On a robotic lawn mower the screw that holds each driven wheel sits in a well in the wheel's face. A cover must keep grass out of it, and come off for service without damage.

Sizes from the wheel's outer face, inward:
- a round seat 55.8 mm across and 2 deep, round a well 46 across and 10 deep
- the well's floor is 3.5 mm thick, with two slots opposite each other, 8.8 mm wide, from 16.6 to 20.05 mm off the axis
- the screw's head and its washer, 18 across, stand 5 mm up from the floor
- beside one slot, a notch 3.4 mm deep lets a screwdriver under the cover's rim

It may stand out 5 mm at most. It sees sun, rain and brushing twigs. Two to a mower, 20,000 a year.

A snap-on disc needs no screw of its own. I mould it in ASA, which keeps its colour in the sun, 55 mm across to drop into the seat, and domed 2 mm so that twigs slide off.

Two hooks, 8 mm wide and 1.6 thick, reach down the well and catch under its floor. Each barb stands 0.6 mm out. To pass the slot the hook bends by 0.55 over 12 mm, which strains it by 1.5 x 1.6 x 0.55 / 12² = 0.9 %, little enough for ASA to repeat. The barb is ramped on both sides, so a screwdriver in the notch lifts the cap off without breaking it.

The barbs are undercuts, and a slide in the mould frees each one. The hooks stand 18 to 20 mm from the axis, well clear of the screw and its washer.

The part in FreeCAD (millimetres):

```python
"""Hub cap."""

import math

import FreeCAD as App
import Part
from FreeCAD import Vector

SIDES = (1, -1)  # a hook on +X and one on -X
WHEEL_WALL = 3.5
WELL_DEPTH = 10
CAP_D, CAP_T, CAP_CROWN = 55, 2, 2
HOOK_R, HOOK_T, HOOK_W, BARB = 20, 1.6, 8, 0.6

r, catch = CAP_D / 2, -WELL_DEPTH - WHEEL_WALL


def crown_arc(top, x, z):
    """Arc in the XZ plane, level at (0, top) and falling to (x, z)."""
    drop = top - z
    radius = (x**2 + drop**2) / (2 * drop)
    half = math.asin(x / radius) / 2
    middle = Vector(radius * math.sin(half), 0, top - radius * (1 - math.cos(half)))
    return Part.Arc(Vector(0, 0, top), middle, Vector(x, 0, z)).toShape()


outer = crown_arc(CAP_CROWN, r - 0.8, 0.5)
rim = Part.makePolygon([Vector(x, 0, z) for x, z in ((r - 0.8, 0.5), (r - 0.05, -0.2), (r, -CAP_T), (HOOK_R - 3, -CAP_T), (HOOK_R - 5, -1.2))])
inner = crown_arc(CAP_CROWN - 2.7, HOOK_R - 5, -1.2)
axis_line = Part.makeLine(Vector(0, 0, CAP_CROWN - 2.7), Vector(0, 0, CAP_CROWN))
profile = Part.Face(Part.Wire([outer] + rim.Edges + [inner, axis_line]))
cap = profile.revolve(Vector(0, 0, 0), Vector(0, 0, 1), 360)

hooks = []
for s in SIDES:
    points = [Vector(s * x, -HOOK_W / 2, z) for x, z in ((HOOK_R - HOOK_T - 0.2, -0.5), (HOOK_R - HOOK_T, catch - 3), (HOOK_R - 0.6, catch - 3), (HOOK_R + BARB, catch - 0.9), (HOOK_R + BARB, catch - 0.5), (HOOK_R, catch), (HOOK_R, -0.5))]  # ramped both ways, so the cap can be prised off
    hooks.append(Part.Face(Part.makePolygon(points + points[:1])).extrude(Vector(0, HOOK_W, 0)))

result = cap.multiFuse(hooks).removeSplitter()
Part.show(result)
```
